This plate clamps a brake disc under spring force and is drawn back 0.3 to 0.6 mm by an electromagnet. Positions are from the shaft axis, angles from horizontal.

- Front: a lining, Ø72 to Ø114, puts 15 Nm into the plate. Hub teeth of Ø45 turn inside it.
- Back: magnet poles Ø42 to Ø85 and Ø118 to Ø150, joined behind the coil by iron that is 7 mm thick outside Ø92.
- Springs Ø10, 130 N each, press on the back: four at radius 30 (45, 135, 225, 315°), three at radius 66 (30, 150, 270°).
- Three fixed Ø10 guides at radius 66 (90, 210, 330°) stop it turning.
- Two Ø5 release rods at radius 66 (0, 180°), each inside a Ø8 spring, pass through; their Ø15 washers pull on the front.
- A rubber band surrounds it, Ø148.8 inside.

4,000 a year; dusty.

The magnet needs soft iron and the lining a flat face, so I take S235 plate, laser cut, drilled and ground on both sides. It is zinc plated except where the lining rubs.

At 7.7 mm thick it offers the flux 2π × 42.5 × 7.7 = 2,056 mm² at the inner pole's edge. The magnet's own back has 2π × 46 × 7 = 2,023 mm² at Ø92, so the plate isn't the bottleneck.

The Ø48 bore clears the hub teeth by 1.5 mm and still backs the inner springs, which begin at radius 25. Ø148 keeps the rim off the rubber band.

The guides run in notches 10.3 wide, open to the rim; closed holes would leave strips under 3 mm. Each guide takes 15 / 0.066 / 3 = 76 N. Two Ø9 holes pass the release rods with their springs and leave the Ø15 washers a 3 mm seat.

The model, in FreeCAD:

```python
"""Armature."""

import FreeCAD as App
import Part
from FreeCAD import Vector

BRAKE_D = 150
BRAKE_BOLT_R = 66
ARMATURE_T = 7.7
ARMATURE_BORE = 48
SLEEVE_D = 10
RETURN_D = 8

Z = Vector(0, 0, 1)

disc = Part.makeCylinder((BRAKE_D - 2) / 2, ARMATURE_T)
bore = Part.makeCylinder(ARMATURE_BORE / 2, ARMATURE_T)
# The seam of the rim lies in the slot at 90 degrees
armature = disc.cut(bore).rotated(Vector(), Z, 90)

# Slot along x, running out through the rim
slot_r = (SLEEVE_D + 0.3) / 2
inner = BRAKE_BOLT_R
outer = BRAKE_BOLT_R + 20
sides = Part.makePolygon([
    Vector(inner, -slot_r, 0),
    Vector(outer, -slot_r, 0),
    Vector(outer, slot_r, 0),
    Vector(inner, slot_r, 0),
])
end = Part.Arc(
    Vector(inner, slot_r, 0),
    Vector(inner - slot_r, 0, 0),
    Vector(inner, -slot_r, 0),
).toShape()
slot = Part.Face(Part.Wire(sides.Edges + [end])).extrude(Vector(0, 0, ARMATURE_T))

cutters = [slot.rotated(Vector(), Z, angle) for angle in (90, 210, 330)]
for x in (BRAKE_BOLT_R, -BRAKE_BOLT_R):
    cutters.append(Part.makeCylinder(RETURN_D / 2 + 0.5, ARMATURE_T, Vector(x, 0, 0)))

result = armature.cut(cutters)
Part.show(result)
```
